A servo motor's power receptacle stands on a metal block 36.5 mm square, and the block on the motor. Both joints must keep out coolant to IP65, near a hot winding, with the same part if possible. Round lips on the block, 27.4 mm across, hold each joint 0.8 mm open when it is screwed up. Four M3 screws pass on a 27 mm square, and the receptacle's flange is 35 mm square. That makes 40,000 a year.

The gap is fixed at 0.8 mm by the block's lips, so thickness alone sets the squeeze. Sheet 1 mm thick is pressed by 20 %, however hard the screws are tightened.

The outline follows the block. The 28.4 mm bore clears the lip by 0.5 mm all round, which gives the rubber room to spread. Between the bore and each 3.4 mm screw hole 3.2 mm of rubber remains, and 3.3 mm lies under the narrowest side of the receptacle's flange.

Fluororubber stands both coolant and heat. The part is flat and the same either way up, so a steel-rule die cuts it from sheet, and one gasket serves both joints.

The part in CadQuery (millimetres):

```python
"""Connector gasket."""

import cadquery as cq

CLEARANCE = {3: 3.4, 4: 4.5, 5: 5.5}
BLOCK = 36.5
BLOCK_R = 2.5
GASKET_T = 1
GASKET_BORE = 28.4
SHELL_HOLES = 27

gasket = (
    cq.Workplane("XY")
    .rect(BLOCK, BLOCK)
    .extrude(GASKET_T)
    .edges("|Z")
    .fillet(BLOCK_R)
)
bore = cq.Workplane("XY").circle(GASKET_BORE / 2).extrude(GASKET_T)
holes = (
    cq.Workplane("XY")
    .rarray(SHELL_HOLES, SHELL_HOLES, 2, 2)
    .circle(CLEARANCE[3] / 2)
    .extrude(GASKET_T)
)

result = gasket.cut(bore).cut(holes)
```
